A drone's liquid tank is lifted out and set down on the ground to be filled. It needs a foot under each corner of its lower column, 8,000 feet a year.
- The column is HDPE, 110 x 173 mm, narrowing to 107 mm at its corners, with the corners cut by 15 mm and its lower edges rounded by 6 mm. The underside rises by about 1 degree from the middle to the short sides.
- The drain cap in the middle of the underside, 44 mm across, reaches 36 mm below the column's corners. It must stay off the ground and be free to turn by hand.
- Full, the tank weighs 6.7 kg; on uneven ground two feet may carry it all, 33 N each.
- The column drops through a close opening in the aircraft, so nothing may stand outside its outline.
- Mud, pesticide and daily rinsing.

The foot is HDPE like the tank, so it can be welded on, with no screw through a wall that holds liquid.

Its height of 42 mm keeps the drain cap 6 mm off the ground. The shape is an angle: two wings 2.6 mm thick and 24 mm long, which meet at a right angle under the column's corner and stay inside its outline. Each runs along one side of the column, so they brace each other when the tank is set down askew. A closed top of the same thickness gives the weld its area. The foot is welded on with its corner 45 mm and 70 mm from the column's middle, where the whole top lies on the flat of the underside, 1 mm clear of the rounding. Set 4 mm further out both ways, it hangs over the column's rounded edge: the gap at the tip grows to 2.1 mm, which the weld doesn't fill and where pesticide stays. The foot is open toward the drain cap and below, so mud rinses out and a hand can reach the cap.

The mould opens along the diagonal of the corner. Both wings then lie at 45 degrees to the pull, and no slide is needed. A facet blunts the corner toward the ground.

The feet don't keep the empty tank from tipping. Its filler lies 113 mm from the column's middle, 68 mm beyond the feet, so less than 5 N pressed down on it tips the empty tank. If its 0.7 kg lay over the column's middle, it would take 0.7 x 9.81 x 45 / 68 = 4.5 N. It takes well below that, because the tank's upper part reaches about 160 mm toward the filler and only 70 mm the other way, so its weight lies on the filler's side. No foot inside the column's outline can change that: the tank must be held by its handle while it is filled. The tank's designer is asked to mould HOLD BY HANDLE WHILE FILLING into both sides of the tank's upper part, in raised letters 8 mm high, since a stuck-on label holds badly on HDPE that is rinsed daily.

CAD program (CadQuery, mm):

```python
"""Tank foot. An angle under one corner of the column; X points out of the corner and Z up, from the outer corner of the top.
Top and sole rise outward by the draft, so the foot is turned by 0.75 degrees to lie flat on the column.
It is welded on with that corner 45 and 70 mm from the column's middle, clear of the column's rounded edge."""

import math
import cadquery as cq

DRAFT = 0.75
FOOT_HIGH = 42
FOOT_DEEP = 17
FOOT_FACET = 6
FOOT_WALL = 2.6


def tan(angle):
    return math.tan(math.radians(angle))


def foot_body(wall=0.0):
    """The wings, the facet that blunts their corner toward the sole, and the ends; of the foot or of the room in it."""
    rise = tan(DRAFT)
    top, top_rise = -wall, -rise if wall else rise
    sole = -FOOT_HIGH - 4 * wall
    back = -FOOT_DEEP - wall
    corner = -wall * math.sqrt(2)
    lean = FOOT_FACET / (FOOT_HIGH - 1)

    def facet_end(z, slope):
        """Where the facet meets an end that passes x = 0 at height z."""
        x = (lean * (z + 1) - wall * math.hypot(1, lean)) / (1 - lean * slope)
        return x, z + slope * x

    side = (
        cq.Workplane("XZ")
        .polyline([
            facet_end(top, top_rise),
            facet_end(sole, rise),
            (back, sole + rise * back),
            (back, top + top_rise * back),
        ])
        .close()
        .extrude(2 * FOOT_DEEP, both=True)
    )
    wings = (
        cq.Workplane("XY")
        .polyline([(corner, 0), (back, corner - back), (back, back - corner)])
        .close()
        .extrude(2 * FOOT_HIGH, both=True)
    )
    return wings.intersect(side)


result = foot_body().cut(foot_body(FOOT_WALL))
```
